To free a wheel, the rider flips this lever on a caliper brake and slackens the brake wire.

- It turns in an arm's eye: bore 14 mm, 7 mm long, with a flat rear face.
- The wire is clamped to a post with a 4.88 mm stem. The post's flange sits 2.5 mm behind the eye's rear face, and a washer under a wave spring bears on the front.
- The post must swivel in the lever. Flipping must let out at least 6 mm of wire.
- Shut, up to 600 N in the wire must hold it shut. The wire pulls square to the arm's neck, within a few degrees.
- A flat shoulder on the arm, 8.2 mm from the eye's centre and 80 degrees round from the pull, can stop it both ways.
- A plastic button, 8.3 mm across and 1.6 mm thick, with a small gate stub on its back, is glued on at the thumb.
- Outdoors; 60,000 a year.

A cam with the post's bore 3.5 mm off centre does the job. Shut, the bore lies 12 degrees past the line of pull, so tension presses the lever on its stop. After 170 degrees it has let out 3.5 × (cos 12° + cos 22°) = 6.7 mm. Two horns on the 2.5 mm plate meet the shoulder, one at each end of the swing.

The cam is 13.85 mm across and 6.7 mm long. It is 0.3 mm short of the eye, so the wave spring draws the plate onto the arm and gives friction.

Cam, plate and thumb disc in one piece suit zinc die casting. A second, cored hole opposite the bore evens out the cam's walls; the bore itself is reamed. The disc is 10.5 mm across, 32 mm from the centre, and stands square to the plate for the thumb. Its seat takes the button, with a small well for the gate stub. Chrome keeps off the weather.

CAD program (CadQuery, mm):

```python
"""Release lever."""

import math

import cadquery as cq

CAM_EYE_T = 7
CAM_D, CAM_THROW, CAM_PLAY = 14, 3.5, 0.15
OVER_CENTRE = 12  # degrees that the post lies past dead centre when the lever is shut
CAM_L = CAM_EYE_T - 0.3  # short of the eye, so that the wave washer presses the lever on the arm
LEVER_T, HUB_R, HORN = 2.5, 7.8, 4.5
LEVER_SWING, LEVER_STOP, SHOULDER_ANGLE = 170, 8.2, -100
PADDLE_AT, PADDLE_ANGLE, PADDLE_D, PADDLE_T = (32.2, -3.7), -22, 10.5, 3
PADDLE_NECK = [(-15, 2, 2), (-9, 4.6, 3.2), (-2, 8.6, 2.6)]  # distance from the paddle, height, thickness
BUTTON_D = 8.5
BUTTON_SUNK = 1.2
GATE_WELL_D, GATE_WELL_FLOOR_D, GATE_WELL_DEPTH = 3, 2.5, 0.7  # in the floor of the button's seat, clear of the vestige of its gate
STEM_D = 5


def radial(radius, angle):
    return cq.Vector(radius * math.cos(math.radians(angle)), radius * math.sin(math.radians(angle)), 0)


def paddle_plane():
    """At the middle of the paddle's inner face, with z out of it."""
    return cq.Plane((*PADDLE_AT, LEVER_T / 2), radial(1, PADDLE_ANGLE), radial(1, PADDLE_ANGLE - 90))


def button_seat(height):
    """The room for the button, from the seat's floor out to a height, and the well under it."""
    floor = cq.Workplane(paddle_plane()).workplane(offset=-BUTTON_SUNK)
    well = cq.Solid.makeCone(
        GATE_WELL_D / 2, GATE_WELL_FLOOR_D / 2, GATE_WELL_DEPTH, floor.plane.origin, floor.plane.zDir * -1
    )
    return floor.circle(BUTTON_D / 2).extrude(height).union(well)


def lever_casting():
    """The lever stands on z = 0 with its cam below; one horn meets the arm's shoulder when shut, the other when open."""
    open_angle = SHOULDER_ANGLE - LEVER_SWING
    shut = radial(LEVER_STOP, SHOULDER_ANGLE) + radial(HORN, SHOULDER_ANGLE + 90)
    opened = radial(LEVER_STOP, open_angle) + radial(HORN, open_angle - 90)
    heel = radial(HUB_R, open_angle)
    paddle = paddle_plane()
    inner, outer = [paddle.toWorldCoords((-7, -LEVER_T / 2, -depth)) for depth in (0.3, PADDLE_T - 0.3)]
    lever = (
        cq.Workplane("XY")
        .moveTo(heel.x, heel.y)
        .threePointArc((-HUB_R, 0), radial(HUB_R, SHOULDER_ANGLE))
        .lineTo(shut.x, shut.y)
        .threePointArc((13.7, -2.5), inner)
        .lineTo(outer.x, outer.y)
        .threePointArc((14.7, 4.6), opened)
        .close()
        .extrude(LEVER_T)
        .faces("|Z")
        .edges()
        .fillet(0.6)
    )
    cam = (
        cq.Workplane("XY")
        .workplane(invert=True)
        .circle((CAM_D - CAM_PLAY) / 2)
        .extrude(CAM_L, taper=0.6)
    )
    sections = [
        cq.Workplane(cq.Plane(paddle.toWorldCoords((along, 0, -PADDLE_T / 2)), paddle.yDir, paddle.xDir))
        .ellipse(height / 2, thickness / 2)
        .val()
        for along, height, thickness in PADDLE_NECK
    ]
    neck = cq.Solid.makeLoft(sections)
    pad = (
        cq.Workplane(cq.Plane(paddle.origin, paddle.xDir, (0, 0, 1)))
        .polyline([(0, 0), (PADDLE_D / 2, 0), (PADDLE_D / 2, PADDLE_T - 0.3), (0, PADDLE_T + 0.2)])
        .close()
        .revolve(360, (0, 0), (0, 1))
    )
    pad = pad.edges("%CIRCLE").edges(">Y").fillet(1.8)
    pad = pad.edges("%CIRCLE").edges("<Y").fillet(0.5)
    core = cq.Solid.makeCone(  # cored, for an even wall
        2.5, 2.2, CAM_L, radial(-3, -OVER_CENTRE) - cq.Vector(0, 0, CAM_L), cq.Vector(0, 0, 1)
    )
    return lever.union(cam).union(neck).union(pad).cut(core).cut(button_seat(2 * BUTTON_SUNK))


stem = (
    cq.Workplane("XY", origin=radial(CAM_THROW, -OVER_CENTRE).toTuple())
    .circle(STEM_D / 2)
    .extrude(1.5 * CAM_EYE_T, both=True)
)

result = lever_casting().cut(stem)
```
